- Joins two suction cups to one hose on a gripper's swinging plate.
- Datum: the plate's outer face, midway between the cups; z points away from the plate.
- Cups: on the far side of the plate, at x = ±27, y = 0. Their hollow M8 stems stand 8 out of the datum face.
- Two M5 threads in the plate at x = -47.5, y = ±25. The plate's edges are at x = ±54.
- Hose: an M5 elbow with 4 of thread, which must point away from the plate.
- Vacuum up to 0.8 bar; paper dust gets in and must be cleaned out.
- It rides 292 mm from the hinge, on a drive of 5 N m, so weight matters.
- 1,500 a year.

Both cups lie on one line, so a single straight bore can feed them. It is 6.75 across, enters from the right end, runs 73 deep past the far cup, and is closed by an M8 set screw. With the screw out, the bore can be blown clean. The cups' threads are drilled 12.5 deep and meet it from the back, and the M5 hose port meets it from the front.

The cups' stems screw into the body and so clamp it to the plate. On the left a ledge 7 thick takes the two M5 screws and stops the body from turning.

The body is 84 x 70 x 18. Only the middle carries air, so four pockets, 14 deep, hollow out the back. They save about 87 g, or 0.25 N m at the hinge, and leave 4 mm of skin and 5 beside the cup threads.

6061-T6 is light, holds threads and is airtight from solid. Milling gives outline, pockets and ports from two sides; the long bore is drilled in a jig. Anodised.

CAD program (FreeCAD, mm):

```python
"""Manifold."""

import math
import FreeCAD as App
import Part
from FreeCAD import Vector

PITCH = {3: 0.5, 4: 0.7, 5: 0.8, 6: 1, 8: 1.25, 10: 1.5}
CLEARANCE = {3: 3.4, 4: 4.5, 5: 5.5, 6: 6.6, 8: 9}
MANIFOLD = (84, 70, 18)
MANIFOLD_CORNER = 4
MANIFOLD_FOOT = (11, 7)  # width and thickness of the ledge for its two screws
MANIFOLD_SCREWS = [(-(MANIFOLD[0] + MANIFOLD_FOOT[0]) / 2, y) for y in (-25, 25)]
MANIFOLD_CUPS, MANIFOLD_PORT, GALLERY_DEPTH = (-27, 27), 14, 11
MANIFOLD_POCKET, MANIFOLD_POCKET_DEPTH = (28, 22, 7), 14
MANIFOLD_POCKETS = [(x, y) for x in (-23, 23) for y in (-20, 20)]


def from_above(z):
    return App.Placement(Vector(0, 0, z), App.Rotation())


def from_below(z):
    return App.Placement(Vector(0, 0, z), App.Rotation(Vector(0, 1, 0), 180))


def rounded_block(x, y, length, width, height, corner):
    """A block on z = 0, centred on (x, y), with its upright edges rounded."""
    block = Part.makeBox(length, width, height, Vector(x - length / 2, y - width / 2, 0))
    upright = [e for e in block.Edges if abs(e.CenterOfMass.z - height / 2) < 1e-6]
    return block.makeFillet(corner, upright)


def turned(corners):
    """The solid turned about Z from a half section of (radius, z)."""
    points = [Vector(r, 0, z) for r, z in corners]
    face = Part.Face(Part.makePolygon(points + points[:1]))
    return face.revolve(Vector(0, 0, 0), Vector(0, 0, 1), 360)


def hole_tools(frame, places, d, depth, through=True, thread=0, pitch=0, point=140):
    """The solids that like holes in one face take out. The face looks along its frame's +z.
    Tapped holes are d across for the thread's length, and the core size below."""
    steps = [(d, thread), (d - pitch, depth)] if 0 < thread < depth else [(d, depth)]
    corners, top = [(0, 0)], 0
    for across, bottom in steps:
        corners += [(across / 2, -top), (across / 2, -bottom)]
        top = bottom
    tip = 0 if through else steps[-1][0] / 2 / math.tan(math.radians(point / 2))
    tool = turned(corners + [(0, -depth - tip)])
    return [tool.transformed((frame * App.Placement(Vector(x, y, 0), App.Rotation())).toMatrix()) for x, y in places]


def clearance_holes(frame, places, screw, depth):
    return hole_tools(frame, places, CLEARANCE[screw], depth)


def tapped_blind(frame, places, screw, thread):
    return hole_tools(frame, places, screw, thread + math.ceil(3 * PITCH[screw]), through=False, thread=thread, pitch=PITCH[screw])


def manifold_holes():
    """Two cup ports and the hose port meet in a cross gallery, which a set screw plugs"""
    length, _, thick = MANIFOLD
    back = from_below(0)
    end = App.Placement(Vector(length / 2, 0, GALLERY_DEPTH), App.Rotation(Vector(1, 1, 1), 120))  # x to y, y to z, z to x
    return [tapped_blind(back, [(x, 0) for x in MANIFOLD_CUPS], 8, 8.5),
            clearance_holes(from_above(MANIFOLD_FOOT[1]), MANIFOLD_SCREWS, 5, MANIFOLD_FOOT[1]),
            hole_tools(from_above(thick), [(MANIFOLD_PORT, 0)], 5, 8, through=False, thread=5.5, pitch=PITCH[5]),
            hole_tools(end, [(0, 0)], 8, length / 2 - MANIFOLD_CUPS[0] + 4, through=False, thread=10, pitch=PITCH[8], point=118)]


manifold = rounded_block(-MANIFOLD_FOOT[0] / 2, 0, MANIFOLD[0] + MANIFOLD_FOOT[0], MANIFOLD[1], MANIFOLD[2], MANIFOLD_CORNER)
manifold = manifold.cut(Part.makeBox(MANIFOLD_FOOT[0], MANIFOLD[1], MANIFOLD[2],
                                     Vector(-MANIFOLD[0] / 2 - MANIFOLD_FOOT[0], -MANIFOLD[1] / 2, MANIFOLD_FOOT[1])))
pocket_length, pocket_width, pocket_corner = MANIFOLD_POCKET
manifold = manifold.cut([rounded_block(x, y, pocket_length, pocket_width, MANIFOLD_POCKET_DEPTH, pocket_corner)
                         for x, y in MANIFOLD_POCKETS])
for tools in manifold_holes():
    manifold = manifold.cut(tools).removeSplitter()

result = manifold
Part.show(result)
```
